Needed: 800 pistons a year for a small double-acting air cylinder, 16 mm bore, 3 to 8 bar, 5 mm stroke. The datum is the piston's rear face.

- The cylinder allows exactly 7 mm of piston length between its rear stop, 11 mm across, and the rubber bumper at the front.
- Rod: 4.98 mm, entering from the front, with an M3 thread in its end. The rod is guided elsewhere; the piston must not touch the bore.
- Screw: M3 × 6 button head, 5.7 × 1.65 mm, on a sealing washer 7.5 × 1 mm. It may not stand proud of the rear face.
- Seal: O-ring 13 × 1.5, low drag.
- Magnet: split ring, 15.5 outside, 11.5 inside, 2 mm thick, sprung on.
- With the piston at the rear stop, a 1 mm air drilling enters the bore 0.7 mm ahead of the rear face and must stay open.
- Greatest load on the rod joint: 145 N pulling, 161 N pushing.

Seal, magnet, rod socket and screw head must share 7 mm of length. A turned piece in 6061-T6 does it, with outside, grooves and socket cut in one chucking so that they run true.

The outside is 15.8 mm, 0.1 mm clear of the bore all round. The seal groove is 2 mm wide on a 13.4 mm floor, which squeezes the 1.5 mm cord by 13 %. Lands 1 mm long stand on both sides of it. The magnet sits behind in a groove 2.15 mm wide. The lip that keeps it on is only 13 mm across, so air from the drilling can get round it.

The socket is 3 mm deep and the counterbore 2.8 mm. Washer and head take 2.65 mm and stay below the face. The web between is 1.2 mm thick; the push of 161 N shears it round the socket at 161 / (π × 5 × 1.2) = 8.5 MPa.

The model, in OpenSCAD:

```openscad
// Piston. With grooves for its seal and its magnet.

$fn = 96;

EDGE = 0.3;  // chamfer on edges and lead-ins
SEAL_GROOVE_W = 2;
BUSH_BORE = 5;
PISTON_D = 15.8;  // the rod is guided elsewhere, so the lands never touch the bore
PISTON_L = 7;
LAND = 1;
PISTON_GROOVE_D = 13.4;
PISTON_GROOVE_AT = PISTON_L - LAND - SEAL_GROOVE_W;
MAGNET_BORE = 11.5;
MAGNET_TO = PISTON_GROOVE_AT - LAND;
MAGNET_GROOVE_W = 2.15;
LIP_D = 13;  // keeps the magnet on, and leaves the air drilling free
SOCKET_D = BUSH_BORE;
SOCKET_DEPTH = 3;
SCREW_HOLE = 3.2;
COUNTERBORE_D = 7.8;
COUNTERBORE_DEPTH = 2.8;
eps = 0.01;

// A hole with a chamfered mouth, here the socket or the counterbore.
// It goes down from Z = 0.
module chamfered_hole(d, depth, mouth) {
    translate([0, 0, -depth])
        cylinder(d = d, h = depth + eps);
    translate([0, 0, -mouth])
        cylinder(r1 = d / 2, r2 = d / 2 + mouth + eps, h = mouth + eps);
}

// The piston's outside, with both grooves
module body() {
    magnet_groove_at = MAGNET_TO - MAGNET_GROOVE_W;
    seal_groove_to = PISTON_GROOVE_AT + SEAL_GROOVE_W;
    rotate_extrude()
        polygon([
            [0, 0],
            // Lip
            [LIP_D / 2 - EDGE, 0],
            [LIP_D / 2, EDGE],
            [LIP_D / 2, magnet_groove_at],
            // Magnet groove
            [MAGNET_BORE / 2, magnet_groove_at],
            [MAGNET_BORE / 2, MAGNET_TO],
            // Lands, with the seal groove between them
            [PISTON_D / 2, MAGNET_TO],
            [PISTON_D / 2, PISTON_GROOVE_AT],
            [PISTON_GROOVE_D / 2, PISTON_GROOVE_AT],
            [PISTON_GROOVE_D / 2, seal_groove_to],
            [PISTON_D / 2, seal_groove_to],
            [PISTON_D / 2, PISTON_L - EDGE],
            [PISTON_D / 2 - EDGE, PISTON_L],
            [0, PISTON_L]
        ]);
}

module piston() {
    difference() {
        body();

        // Socket for the rod, and the hole for the screw and its seal
        translate([0, 0, PISTON_L])
            chamfered_hole(SOCKET_D, SOCKET_DEPTH, EDGE);
        translate([0, 0, -eps])
            cylinder(d = SCREW_HOLE, h = PISTON_L + 2 * eps);
        rotate([180, 0, 0])
            chamfered_hole(COUNTERBORE_D, COUNTERBORE_DEPTH, EDGE);
    }
}

piston();
```
